A bench washer empties the wells of 96-well plates through eight or twelve needles under an acetal head. We need the needle that draws the liquid out.

- The wells are flat, 6.8 mm wide and 10.85 mm deep. At most 2 µl may stay behind.
- Datum is the head's underside. Each seat is reamed to 2.00 mm for 11.5 mm, then 1.9 mm wide to a shoulder at 12 mm, where a 1.6 mm passage goes on.
- Filling needles stand 2.8 mm away and end 5 mm below the underside. They must stay at least 1 mm above the plate while this needle touches the floor.
- With the head raised, plates pass 24.6 mm below the underside.
- The floating head rests on the tips with 1.6 N. Someone may push the tips sideways with 40 N, at worst all on one.
- It meets samples, salty wash buffer and 70% ethanol at 5 to 40 °C. No glue may touch the liquid.
- 20,000 a year.

Two microlitres on a 36 mm² floor is a film 0.055 mm deep, so the tip must touch the floor and all tips in a row must be level. Each needle is therefore ground to length, 29 mm, and pushed home against its shoulder. That leaves 17 mm below the head and keeps the filling needles 17 - 10.85 - 5 = 1.15 mm above the plate.

I use hard-drawn 316 tube, which stands salty buffer, with a 1 mm bore that a wire can clear. Ground to 2.52 mm, it presses into a 2.50 mm seat and needs no glue. The inner end tapers to 2.3 mm over 1.2 mm. This starts it in the seat and clears the unreamed last 0.5 mm, yet the end still rests on the shoulder.

A needle for the 2.00 mm seat would be too weak: 40 N on one gives 40 x 17 / 0.76 = 895 MPa and bends it. A solid 2 mm rod would bend too. At 2.52 mm, one needle takes 40 x 17 / 1.53 = 444 MPa. I order tube that yields above 600 MPa, so it stays straight. Shared by eight needles, 40 N gives 5 x 17 / 1.53 = 56 MPa.

This needle doesn't fit the 2.00 mm seats. I ask the head's designer to drill them 2.4 mm wide to the same shoulder, then ream them to 2.50 mm for 11.5 mm. That leaves 0.55 mm of acetal beside the filling needles' 2 mm seats.

A plain flat tip may seal itself on a flat floor. A notch 0.5 mm wide and 0.2 mm deep is therefore ground across the tip, so that liquid can enter while the tip stands on the floor. A test must still show that no more than 2 µl stays behind.

CAD program (build123d, mm):

```python
"""Suction needle. The origin lies at the middle of its tip, 17 mm below the head's underside; z points up into the head."""

from build123d import *

NEEDLE_D, NEEDLE_LEAD = 2.52, (2.3, 1.2)  # ground from hard-drawn tube; the lead-in at the inner end
SUCTION = (1, 29)
NOTCH = (0.5, 0.2)  # width and depth; it lets liquid in while the tip stands on the floor


def turned(*profile):
    """A body of revolution about z from points (diameter, z)."""
    with BuildPart() as part:
        with BuildSketch(Plane.XZ):
            Polygon(*[(d / 2, z) for d, z in profile], align=None)
        revolve(axis=Axis.Z)
    return part.part


def needle_profile(length, *tip):
    return [*tip, (NEEDLE_D, length - NEEDLE_LEAD[1]), (NEEDLE_LEAD[0], length)]


SUCTION_PROFILE = needle_profile(SUCTION[1], (NEEDLE_D, 0))

with BuildPart() as needle:
    add(turned((SUCTION[0], 0), *SUCTION_PROFILE, SUCTION))
    Box(2 * NEEDLE_D, NOTCH[0], 2 * NOTCH[1], mode=Mode.SUBTRACT)  # its upper half cuts the tip

result = needle.part
```
